- Carries a press-on tyre on a rail crane's running wheel. The wheel is not driven.
- Tyre: 250 mm outside, 80 mm wide, on a steel band of 170 mm bore, centred on the wheel's middle plane. It must not creep sideways.
- Axle: 39.97 mm, with a 12 by 8 by 50 mm parallel key at mid-length.
- A bearing on each side: the inner rings' faces stand 56 mm from the middle plane and must locate the wheel.
- The bearing housings' feet start 48 mm from the middle plane, 31 mm below the axis.
- Load 17 kN, about 100 rpm, indoors and dry.
- 80 a year.

The hub has to hold a tyre, fill the space between two bearings and stay clear of their feet. At 80 a year a casting pattern doesn't pay, so I turn it from C45 bar.

The seat is 170.2 mm, 0.2 over the band's bore, which holds the tyre by its press fit. A lip of 176 mm, 4 mm thick, stops the tyre at one side. The other edge has a 2 mm long lead-in for pressing. The lip ends 44 mm from the middle plane, 4 mm short of the housings' feet.

The boss is 112 mm long, so both ends meet the bearings' inner rings and no spacers are needed. Beside the feet it may have a radius of at most 31 mm; I make it 30.

The bore is 40 mm, with a 12 mm keyway broached right through. Ten 18 mm holes on a 62 mm radius take out about 1.7 kg.

The part in CadQuery (millimetres):

```python
"""Wheel hub."""

import cadquery as cq

LEAD_IN = 1

BORE = 40
KEY_W = 12
KEYWAY_TOP = 23.3
WHEEL_W = 80
HUB_D = 170.2
HUB_BOSS_D = 60
HUB_L = 112
HUB_LIP_D = 176
HUB_LIP = 4


def ring_section(d, bore, z0, z1, edge=LEAD_IN):
    r, b = d / 2, bore / 2
    return [(b, z0 + edge), (b + edge, z0), (r - edge, z0), (r, z0 + edge), (r, z1 - edge), (r - edge, z1), (b + edge, z1), (b, z1 - edge)]


HUB_BOSS = ring_section(HUB_BOSS_D, BORE, -HUB_L / 2, HUB_L / 2)
WHEEL_HUB = [*HUB_BOSS[:4], (HUB_BOSS_D / 2, -WHEEL_W / 2 - HUB_LIP), (HUB_LIP_D / 2 - LEAD_IN, -WHEEL_W / 2 - HUB_LIP), (HUB_LIP_D / 2, LEAD_IN - WHEEL_W / 2 - HUB_LIP), (HUB_LIP_D / 2, -WHEEL_W / 2),
             (HUB_D / 2, -WHEEL_W / 2), (HUB_D / 2, WHEEL_W / 2 - 2 * LEAD_IN), (HUB_D / 2 - LEAD_IN, WHEEL_W / 2), (HUB_BOSS_D / 2, WHEEL_W / 2), *HUB_BOSS[4:]]

keyway = cq.Workplane("XY").box(KEYWAY_TOP, KEY_W, HUB_L, centered=(False, True, True))
wheel_hub_holes = (
    cq.Workplane("XY", origin=(0, 0, WHEEL_W / 2))
    .polarArray(62, 0, 360, 10)
    .circle(18 / 2)
    .extrude(-(WHEEL_W + HUB_LIP))
)

hub = (
    cq.Workplane("XZ")
    .polyline(WHEEL_HUB)
    .close()
    .revolve(360, (0, 0, 0), (0, 1, 0))
    .cut(keyway)
    .cut(wheel_hub_holes)
)

result = hub
```
